- Carries a joint motor's rear bearing, the drive board and, in half the joints, a spring brake that rubs on this part.
- Datum: the housing's ledge, z = 0, rear toward +z (mm).
- Housing: bore 30, ledge 38.5 across, M2 threads at radius 17, at 0, 90, 120, 240 and 270°.
- Bearing 5 x 11 x 5, glued in, front face at z −9.8; 20 N of thrust.
- Rotor ring, bore 17, ends at z −7.2; the shaft fills its bore up to z −11. Windings, 28.1 inside, end at z −4.1, their edges bevelled by 1.1.
- Brake: disc 24.4 across, rubbing at z −4.5 under 22 N; armature 27.6 and magnet 27.96 across above it. Magnet screwed at 90 and 270°, on shims at z 1.3.
- Sensor disc 29 across, z 2.7 to 4.2.
- Board's underside at z 5.5, screwed at 0, 120 and 240°.
- Leads pass at 180°, 16 to 18 out, 11 wide; the armature's 12.6 wide tongue is held there.
- 800 a year.

Length is short here, so the plate is a dish that sinks into the motor. A boss 14 mm across holds the bearing inside the rotor's 17 mm bore. The floor, 2 mm thick, passes 0.7 mm behind the rotor, and its 27 mm outside fits within the windings.

It is turned from aluminium 6061-T6, so that the 29.98 mm spigot and the 11.02 mm bearing seat share one axis. A 0.7 mm lip stops the bearing at the front.

The dish's floor is one face of the brake. It is bare aluminium, so its wear under the disc is to be tested. A 28 mm bowl above centres the magnet.

Three posts, 4.2 mm high, are left standing on the 1.3 mm rim and carry the board over the sensor disc. A 10 mm cutter clears the metal between them and leaves each 4.6 mm wide at its waist. A notch, 13 mm wide, passes the leads and holds the armature's tongue.

The part in CadQuery (millimetres):

```python
"""Bearing plate. The housing's ledge, z = 0 in the brief, is at z = 53.5 here; the rear is toward +z in both."""

import math
import cadquery as cq

BODY = 47  # width of the motor's housing; the notch is cut out to it
FIT = 0.02  # comes off the spigot's diameter, and is added to the bearing seat's
LEAD_IN = 0.3
REAR_BEARING = (5, 11, 5)
Z_REAR = 43.7
Z_SLEEVE = Z_REAR + REAR_BEARING[2]
WALL_BORE = 30
Z_LEDGE = 53.5
PLATE_D, PLATE_T, PLATE_R, POST_H, POST_GAP, POST_CUTTER = 38, 1.3, 17, 4.2, 69, 10  # three posts carry the board; the cutter's path between them in degrees
PLATE_ANGLES, BOARD_ANGLES = (90, 270), (0, 120, 240)
Z_RIM = Z_LEDGE + PLATE_T
NOTCH_X, NOTCH_W, NOTCH_R = (-18.6, -10), 13, 2.5  # the leads pass wall and plate here
Z_FLOOR = 49
FLOOR_RELIEF = 17
LINING_D = 24.4
BOWL_D = 28
Z_BOWL = 50.2
CODE_D = 29
Z_BOARD = Z_RIM + POST_H
CLEAR = {1.6: 1.8, 2: 2.4, 2.5: 2.9, 3: 3.4, 4: 4.5, 5: 5.5}  # clearance holes


def polar(r, angles):
    return [(r * math.cos(math.radians(a)), r * math.sin(math.radians(a))) for a in angles]


PLATE_HOLES, BOARD_HOLES = (polar(PLATE_R, a) for a in (PLATE_ANGLES, BOARD_ANGLES))
C = LEAD_IN
SEAT_D = REAR_BEARING[1] + FIT

# half section as (diameter, z), with the lead-in chamfers drawn in
DISH_OUT = [
    (14 - 2 * C, Z_REAR - 0.7),
    (14, Z_REAR - 0.7 + C),
    (14, Z_FLOOR - 2),
    (27, Z_FLOOR - 2),
    (27, Z_BOWL - 1.6),
    (WALL_BORE - FIT, Z_BOWL - 0.1),
    (WALL_BORE - FIT, Z_LEDGE),
    (PLATE_D, Z_LEDGE),
    (PLATE_D, Z_BOARD),
]
DISH_IN = [
    (9.5, Z_REAR - 0.7),
    (9.5, Z_REAR),
    (SEAT_D, Z_REAR),
    (SEAT_D, Z_SLEEVE - C),
    (SEAT_D + 2 * C, Z_SLEEVE),
    (FLOOR_RELIEF, Z_SLEEVE),
    (FLOOR_RELIEF, Z_FLOOR),
    (LINING_D + 0.6, Z_FLOOR),
    (LINING_D + 0.6, Z_BOWL),
    (BOWL_D, Z_BOWL),
    (BOWL_D, Z_RIM - C),
    (BOWL_D + 2 * C, Z_RIM),
    (CODE_D + 1.2, Z_RIM),
    (CODE_D + 1.2, Z_BOARD),
]

part = (
    cq.Workplane("XZ")
    .polyline([(d / 2, z) for d, z in DISH_OUT + DISH_IN[::-1]])
    .close()
    .revolve(360, (0, 0), (0, 1))
)

# leaves the board's posts
path = (60 - POST_GAP / 2, 60, 60 + POST_GAP / 2)
outer = polar(PLATE_R + POST_CUTTER / 2, path)
inner = polar(PLATE_R - POST_CUTTER / 2, path)
slot = (
    cq.Workplane("XY", origin=(0, 0, Z_RIM))
    .moveTo(*outer[0])
    .threePointArc(outer[1], outer[2])
    .tangentArcPoint(inner[2], relative=False)
    .threePointArc(inner[1], inner[0])
    .tangentArcPoint(outer[0], relative=False)
    .close()
    .extrude(POST_H)
)
for angle in BOARD_ANGLES:
    part = part.cut(slot.rotate((0, 0, 0), (0, 0, 1), angle))

# the room for the leads beside the brake
lead_notch = (
    cq.Workplane("XY", origin=(-BODY / 2, 0, Z_BOWL))
    .box(NOTCH_X[1] + BODY / 2, NOTCH_W, Z_BOARD - Z_BOWL, centered=(False, True, False))
    .edges("|Z")
    .fillet(NOTCH_R)
)
part = part.cut(lead_notch)

holes = (
    cq.Workplane("XY", origin=(0, 0, Z_LEDGE))
    .pushPoints(PLATE_HOLES + BOARD_HOLES)
    .circle(CLEAR[2] / 2)
    .extrude(Z_BOARD - Z_LEDGE)
)

result = part.cut(holes)
```
